- Sets by finger how hard one pump tube is squeezed: released, light or full.
- Datum: the axis of the steel pin it turns on, 3.94 mm in diameter; x to the right, y up.
- The pin leaves 2.7 mm of width, in a pocket 3.8 mm deep. The next cassette lies right behind.
- Below the pin lies a springy plastic arm, its top face at y = -10 when free.
- Light must press the arm down by 1.05 mm and full by 1.20 mm. Both figures already include the play on the pin and the spring of the cassette. The arm then falls to the right by 1.2 and 1.3 degrees.
- Light lies 45 degrees and full 80 degrees anticlockwise from released. Each must stay put while the pump runs.
- The arm pushes back with about 15 N at full.
- The cassette's top edge is about 11 mm above the pin. The lever has free room above it, from 35 degrees over the x axis to 115.
- Two walls of the pocket, left of the pin, are the lever's stops. At released its heel meets the one at y = 3, which runs from x = -12.2 to -4.7. At full its side meets the other, which leans at 115 degrees and passes 3 mm from the axis.
- 360 a year.

Three fixed settings call for a cam with three flats, since a flat rests on the arm and does not creep round as a spiral would. They lie 10.04, 11.05 and 11.2 mm from the axis, which gives the lifts of 1.05 and 1.20 mm. The last two are tilted by 1.2 and 1.3 degrees, so they meet the bent arm with their faces and not a corner.

The corners between flats reach 11.54 and 11.67 mm. They stand 0.49 mm over the light flat and 0.47 over the full one, and the arm has to spring by that much before the lever can slip back. I estimate 0.1 N m to turn it, about 6 N at the finger.

The lever is 6 mm wide and reaches 21 mm from the pin, well past the cassette's edge. Two grooves give grip.

Acetal slides well on pin and arm. At 2.5 mm thick the piece fits the pin's 2.7, and is routed from sheet with a reamed 4 mm bore.

CAD program (OpenSCAD, mm):

```openscad
// Cam lever. Each flat is a setting; the corners between them ride over the arm as detents.

$fn = 96;
eps = 0.01;

lever_l = 18;
lever_w = 6;
lever_pose = 35;
grip_at = [14.5, 17.5];  // grooves across the lever
grip_w = 1.6;
grip_depth = 0.5;
cam_t = 2.5;
cam_heel = 3;  // height of the heel, which meets the pocket's wall at released
cam_flats = [10.04, 11.05, 11.2];  // released, light and full; the tube's push takes up the play and springs the cassette, which the flats allow for
cam_angles = [0, 45, 80];
cam_tilts = [0, 1.2, 1.3];  // each flat leans as the bent arm does, and so lies on it with its face
cam_bore = 4;

function polar(r, angle, centre = [0, 0]) = centre + r * [cos(angle), sin(angle)];

ways = [for (i = [0:2]) -90 - cam_angles[i] - cam_tilts[i]];
ridges = [
    for (i = [0:1])
        let (a = cam_flats[i], b = cam_flats[i + 1], w = ways[i], step = w - ways[i + 1])
            polar((b - a * cos(step)) / sin(step), w - 90, polar(a, w))
];
toe = polar(3, ways[2] - 90, polar(cam_flats[2], ways[2]));

module cam_profile() {
    polygon([
        [0, cam_heel],
        [-9, cam_heel],
        toe,
        ridges[1],
        ridges[0],
        [2.5, -cam_flats[0]],
        [4.5, 0]
    ]);
}

module lever_profile() {
    rotate(lever_pose)
        hull()
            for (x = [0, lever_l])
                translate([x, 0])
                    circle(d = lever_w);
}

module grips() {
    rotate(lever_pose)
        for (r = grip_at)
            translate([r - grip_w / 2, -lever_w / 2 - 1, cam_t - grip_depth])
                cube([grip_w, lever_w + 2, grip_depth + eps]);
}

module cam() {
    difference() {
        linear_extrude(cam_t)
            difference() {
                union() {
                    cam_profile();
                    lever_profile();
                }
                circle(d = cam_bore);
            }
        grips();
    }
}

cam();
```
